When the battery lid of our robot shuts, its free edge needs something to rest on, level with the underside of the deck. Two such rests do this.

Datum for each is the axis of the M4 latch screw that passes down through the deck and holds the rest against the deck's underside. The latch above is turned by hand, and friction will try to take the rest round with it. The edge of the opening lies 8 mm from the axis, and the lid's edge 8.6 mm. On the other side, 7 mm from the axis, is the face of an upright wall. With 110 N on the lid's middle, each rest carries about 28 N. The battery must still pass through the opening, so don't reach in more than 10 mm. 600 a year.

The rest hangs on a single screw, so the wall beside it has to stop it turning. I make it a plain rectangle, 24 x 20.5 mm, whose straight back edge lies 0.5 mm from that wall. It can turn only a few degrees before it touches.

The front edge is 14 mm from the screw. It reaches 6 mm into the opening and 5.4 mm under the lid, and leaves the battery its way out. The flat top lies against the deck, so the lid rests level with the deck's underside without any step to machine.

It is routed from offcuts of 6 mm ABS sheet. The lid's 28 N acts about 11 mm from the screw, which bends the section beside the 4.2 mm hole with 28 x 11 / 119 mm³ = 2.6 MPa. The corners are rounded by 2 mm.

The model, in CadQuery:

```python
"""Hatch stop. Its back edge lies along the inner wall, which keeps it from turning."""

import cadquery as cq

SHEET = 6
WALL_Y = 90
BAY_Y = WALL_Y - SHEET / 2
BLEND_R = 2
OPENING_W = 144
KNUCKLE_HOLE = 4.2
LATCH_Y = 80
STOP_W, STOP_LEDGE, STOP_PLAY = 24, 6, 0.5

back, front = BAY_Y - LATCH_Y - STOP_PLAY, OPENING_W / 2 - STOP_LEDGE - LATCH_Y
stop = (
    cq.Workplane("XY")
    .center(0, (back + front) / 2)
    .rect(STOP_W, back - front)
    .extrude(SHEET)
    .edges("|Z")
    .fillet(BLEND_R)
    .faces(">Z")
    .workplane(origin=(0, 0, SHEET))
    .hole(KNUCKLE_HOLE)
)

result = stop
```
